Ten times a year we need the plate that joins a lifting linkage to the turning spindle of an arm's elbow. Above it lies a 6 mm brake disc under the spindle's 125 mm flange, which has four M12 threads on a 94 × 40 mm rectangle and a 40 mm centring spigot that reaches 6 mm into the plate, with a 12 mm air hose coming down its middle. Below it stand two 8 mm cheeks, 120 mm long in the direction of the 94 mm spacing, with inner faces 100 mm apart and centred on the axis; they bring 2.7 kN·m of bending along their length, indoors.

The cheeks are welded on, so this is a flat, laser-cut plate of S355 with all its holes cut in the same pass.

It is 130 mm square. The cheeks cover 116 × 120 mm, so 5 to 7 mm remains outside them for the weld. A 40.4 mm hole takes the spigot and lets the hose through. Four 13.5 mm holes clear the M12 screws, whose heads sit between the cheeks.

Thickness follows from bending between screws and cheeks. The moment pulls about 12 kN on each of the two most loaded screws, 30 mm from the nearest cheek. The thin cheeks hardly clamp the plate, so this bending runs on from screw to screw, past the spigot's hole, where half the plate's width is down to 65 − 20.2 = 44.8 mm. There 15 mm gives 363 N·m / 1.68 cm³ = 216 MPa, against a yield point of 355. At 12 mm it would be about 340, with next to nothing in hand.

The part in CadQuery (millimetres):

```python
"""Yoke plate."""

import cadquery as cq

CLEAR = {5: 5.5, 6: 6.6, 8: 9, 10: 11, 12: 13.5, 16: 17.5, 20: 24}  # clearance holes
SLIP = 0.4  # play of a spigot or hub in a cut hole
SPINDLE_GRID = (94, 40)
SPIGOT_D = 40
YOKE_W = 130
YOKE_T = 15


def spindle_holes(plate):
    return (
        plate.faces(">Z")
        .workplane(origin=(0, 0, YOKE_T))
        .hole(SPIGOT_D + SLIP)
        .faces(">Z")
        .workplane(origin=(0, 0, YOKE_T))
        .rarray(*SPINDLE_GRID, 2, 2)
        .hole(CLEAR[12])
    )


plate = (
    cq.Workplane("XY")
    .box(YOKE_W, YOKE_W, YOKE_T, centered=(True, True, False))
    .edges("|Z")
    .fillet(8)
)

result = spindle_holes(plate)
```
